The box carries a drone's battery under its frame. The pack slides in from the tail and is stopped at the nose. Datum: middle of the box's nose edge, underside of its floor; x aft, z up, mm.

- Pack: 190 x 76 x 65, 1.96 kg. Home, it spans x 6.5 to 196.5 and z 4 to 69. It rides on 3 mm rails.
- A foam block, 7 thick when squeezed, sits between pack and nose stop, centred at z 17.
- Foam 8 thick when squeezed holds the pack down from above.
- Frame plate: underside at z 78, M3 screws from above at x 78, 126, 172; y ±32.5.
- Supports below the floor: M3 at x 36, 155, 182; y ±23.
- A sprung latch, 18 wide, rises behind the pack at x 196.5 and keeps it in. Its foot stops against the floor's underside, from x 193.5 aft.
- The box hangs through an opening 81 wide. Ahead of x 69, beside the arm joints, stay below z 70.
- A 3 g landing: 58 N down or forward.
- Dry outdoor use; 50 a year.

The pack needs a floor, two sides, something to hang from and a nose stop. One sheet gives all of them: 1 mm aluminium 5052-H32, laser cut and folded with 1 mm inside bends.

The channel is 80 mm wide outside and 78 inside, which leaves the pack 1 mm a side. Lips 13 mm wide turn in under the frame plate. Their six holes are 4.25 mm, +0.08 and -0, for self-clinching nuts, because 1 mm sheet is too thin for an M3 thread. The shank of an M3 nut can measure 4.22 mm, so a 4.2 mm hole would be up to 0.02 mm too small for it. Ahead of x 69 the walls drop to z 67 and have no lips.

The nose stop is a tab bent up from the floor, 50 mm wide and 28 high, with 2 mm relief beside its bend. In a hard stop 58 N acts 16.5 mm above the floor's middle plane. On a section modulus of 50 x 1²/6 = 8.3 mm³ that gives 115 MPa, against a yield of about 190.

The model, in CadQuery:

```python
"""Battery box. A folded channel: its lips hang from the frame plate, and a tab on its floor stops the pack.

The brief's datum lies at x = -138, z = -66 here; the axes point the same ways.
"""

import cadquery as cq

M3_FREE = 3.4
BAY = 24
BAY_Z = BAY / 2
CORNER_R = 2
BOX_X, BOX_W, BOX_Z, BOX_T, BOX_BEND = (-138, 58), 80, -66, 1, 1
BOX_LIP, BOX_STEP, BOX_SCREW_Y = 13, (-69, 1), 32.5  # ahead of the step the walls are low, beside the arm joints
STOP_X, STOP_W, STOP_H, STOP_RELIEF = -137.5, 50, 28, 2  # where the tab that stops the pack leaves the floor
PAD_Y = 23
CLINCH_HOLE = 4.25  # +0.08 and -0: the shank of an M3 self-clinching nut can measure 4.22
FRONT_CRADLE_X = -102
REAR_CRADLE_X = 17
LIP_SCREWS = [(x, side * BOX_SCREW_Y) for x in (-60, -12, 34) for side in (1, -1)]
FLOOR_SCREWS = [(x, side * PAD_Y) for x in (FRONT_CRADLE_X, REAR_CRADLE_X) for side in (1, -1)]  # a key reaches them between the lips
HOUSING_SCREWS = [(44, side * PAD_Y) for side in (1, -1)]


def rod(d, z0, z1, places):
    """Cylinders between two heights."""
    return cq.Workplane("XY", origin=(0, 0, z0)).pushPoints(places).circle(d / 2).extrude(z1 - z0)


def slab(x, y, z):
    """A box between two values on each axis."""
    return cq.Workplane("XY").box(x[1] - x[0], y[1] - y[0], z[1] - z[0], centered=False).translate((x[0], y[0], z[0]))


(nose, tail), (step_x, step_z), w, bend = BOX_X, BOX_STEP, BOX_W / 2, BOX_BEND + BOX_T

stop_back, stop_front, stop_top = STOP_X - bend, STOP_X + STOP_RELIEF, BOX_Z + STOP_H
stop = (
    cq.Workplane("XZ")
    .polyline([
        (stop_back, stop_top),
        (stop_back, BOX_Z),
        (stop_front, BOX_Z),
        (stop_front, BOX_Z + BOX_T),
        (stop_back + BOX_T, BOX_Z + BOX_T),
        (stop_back + BOX_T, stop_top),
    ])
    .close()
    .extrude(STOP_W / 2, both=True)
    .edges(cq.selectors.NearestToPointSelector((stop_back + BOX_T, 0, BOX_Z + BOX_T)))
    .fillet(BOX_BEND)
    .edges(cq.selectors.NearestToPointSelector((stop_back, 0, BOX_Z)))
    .fillet(bend)
    .edges("|X and >Z")
    .fillet(CORNER_R)
)

side_profile = (
    cq.Workplane("XZ")
    .polyline([(nose, BOX_Z), (tail, BOX_Z), (tail, BAY_Z), (step_x, BAY_Z), (step_x, step_z), (nose, step_z)])
    .close()
    .extrude(BOX_W, both=True)
    .edges("|Y")
    .filter(lambda edge: abs(edge.Center().z - step_z) < 0.1)
    .fillet(CORNER_R)
)

inside = slab(BOX_X, (BOX_T - w, w - BOX_T), (BOX_Z + BOX_T, BAY_Z - BOX_T)).edges("|X").fillet(BOX_BEND)
part = (
    slab(BOX_X, (-w, w), (BOX_Z, BAY_Z))
    .edges("|X")
    .fillet(bend)
    .cut(inside)
    .intersect(side_profile)
    .cut(slab(BOX_X, (BOX_LIP - w, w - BOX_LIP), (step_z, BAY_Z)))
    .edges("|Z")
    .filter(lambda edge: edge.Center().z > BAY_Z - BOX_T)
    .fillet(CORNER_R)
    .cut(slab((nose, stop_front), (-STOP_W / 2 - STOP_RELIEF, STOP_W / 2 + STOP_RELIEF), (BOX_Z, step_z)))
    .union(stop)
    .cut(rod(M3_FREE, BOX_Z, BOX_Z + BOX_T, FLOOR_SCREWS + HOUSING_SCREWS))
    .cut(rod(CLINCH_HOLE, step_z, BAY_Z, LIP_SCREWS))
)

result = part
```
